- Turns in a gearbox and drives a ram that lifts an optical table.
- Datum: the thrust face that the drive wheel's hub bears on. Below it come the hub (25.75 mm long, bore 30, 8 x 7 x 20 key) and a taper bearing 30 x 62 x 17.25.
- Above it, from 16.5 to 35.5 mm, sits a taper bearing of 40 mm bore. A 40 mm shaft seal follows, from 36.5 to 40.5 mm.
- The bronze nut has a Tr 36 x 5 thread. Its working thread reaches 307.5 mm at full lift. Under it runs a second nut with the same thread, unloaded, which catches the ram if the first wears through. With the ram down, it stands on the gearbox's cover, from 43 to 66 mm.
- The ram's bore is 38 mm. With the ram down, its blind end is 318 mm from the datum.
- Thrust is 28 kN, pushing toward the wheel, with 81 N m of torque. Against a hard stop it is briefly 42 kN, either way, with 122 N m.
- Six a year.

The thrust comes down the thread and has to reach the lower bearing through the wheel's hub. So the screw has a 46 mm collar whose lower face sits on the hub: inside its chamfer and without the keyway, 42,000 / 860 = 49 MPa at worst. The collar's upper face locates the second bearing. Below it a 30 mm journal carries wheel and lower bearing; above it a 40 mm one carries bearing and seal. The seal comes on over the thread, lip first, and a plain 0.5 mm chamfer would meet it with a 39 mm edge, which can fold or cut the lip. So that end of the journal has a polished lead-in of 30 degrees, 2.6 mm long, down to 37 mm; it starts at 38.9 mm from the datum, clear of the lip's track at 37.5.

The thread ends at 309 mm, just past the nut's highest point and 9 mm short of the ram's blind end. Between seal journal and thread I turn an undercut to 29.6 mm so that the tool runs out cleanly. It is the smallest section under full thrust, with 61 MPa of push or pull and 24 of shear against a hard stop.

Both thread ends are chamfered to the root, so the nut starts on a blunt thread. It is turned from toughened 42CrMo4, threaded on centres and keyseated, and the seats of bearings and seal are ground.

The part in CadQuery (millimetres):

```python
"""Lead screw, upright along z. The brief's datum, the collar's lower face, lies at z = 104."""

import math
import cadquery as cq

UP = (0, 0, 1)
REAR = (1, 0, 0)
SEAT = 0.01
B32008 = (40, 68, 19)
B30206 = (30, 62, 17.25)

CASE_FLOOR = 75
COVER_S = 125
SLOW_S = 82
SLOW_W = 22
THRUST_S = CASE_FLOOR - 14
CUP_W = 14.5
CUP_S = COVER_S + CUP_W
SHAFT_SEAL, SHAFT_SEAL_S = (40, 47, 4), CUP_S + 1
SHAFT_SEAL_END = SHAFT_SEAL_S + SHAFT_SEAL[2]
SEAL_LEAD_D, SEAL_LEAD_ANGLE = 37, 30  # the small end of the seal's lead-in, and its slope to the axis
COLLAR_D, COLLAR_S, COLLAR_END = 46, SLOW_S + SLOW_W, CUP_S - B32008[2]
SLOW_KEY = (8, 7, 20)
SLOW_KEY_S = 91
SCREW_D, SCREW_ROOT, LEAD, GROOVE_W, THREAD_S, SCREW_END = 36, 30, 5, 1.75, 153, 413  # Tr 36 x 5, drawn with play: by ISO 2904 the root would be 30.5
THREAD_CHAMFER = 3.2


def thread_turn(floor, mouth):
    """One turn of a trapezoidal groove between two radii; it starts on +x at z = 0."""
    wide = GROOVE_W / 2 + abs(mouth - floor) * math.tan(math.radians(15))
    section = cq.Workplane("XZ").polyline([(floor, -GROOVE_W / 2), (mouth, -wide), (mouth, wide), (floor, GROOVE_W / 2)]).close()
    return section.sweep(cq.Wire.makeHelix(LEAD, LEAD, floor), isFrenet=True).val()


def key_floor(shaft, key):
    return shaft / 2 - key[1] / 2 - 0.5


journal = SHAFT_SEAL_END + 1
start = THRUST_S + 1
lead = 0.5
lower_r, collar_r, upper_r = (B30206[0] + SEAT) / 2, COLLAR_D / 2, (B32008[0] + SEAT) / 2
relief_r = (SCREW_ROOT - 0.4) / 2
seal_lead = (upper_r - SEAL_LEAD_D / 2) / math.tan(math.radians(SEAL_LEAD_ANGLE))

profile = [
    (0, start),
    (lower_r - lead, start),
    (lower_r, start + lead),
    (lower_r, COLLAR_S),
    (collar_r - lead, COLLAR_S),
    (collar_r, COLLAR_S + lead),
    (collar_r, COLLAR_END - lead),
    (collar_r - lead, COLLAR_END),
    (upper_r, COLLAR_END),
    (upper_r, journal - seal_lead),  # polished, so that the seal's lip slides on unhurt
    (SEAL_LEAD_D / 2, journal),
    (relief_r, journal),
    (relief_r, THREAD_S),
    (SCREW_D / 2, THREAD_S + THREAD_CHAMFER),  # both ends are chamfered to the root, so the thread starts blunt
    (SCREW_D / 2, SCREW_END - THREAD_CHAMFER),
    (SCREW_D / 2 - THREAD_CHAMFER, SCREW_END),
    (0, SCREW_END),
]
screw = cq.Workplane("XZ").polyline(profile).close().revolve(360, (0, 0, 0), (0, 1, 0))

key_plane = cq.Plane(origin=(key_floor(B30206[0], SLOW_KEY), 0, SLOW_KEY_S), xDir=UP, normal=REAR)
screw = screw.cut(cq.Workplane(key_plane).slot2D(SLOW_KEY[2], SLOW_KEY[0]).extrude(SLOW_KEY[1]))

turn = thread_turn(SCREW_ROOT / 2, SCREW_D / 2 + 0.5)
turns = [turn.moved(cq.Location((0, 0, z))) for z in range(THREAD_S - LEAD, SCREW_END + LEAD, LEAD)]
screw = screw.cut(cq.Workplane("XY").newObject(turns))

result = screw
```
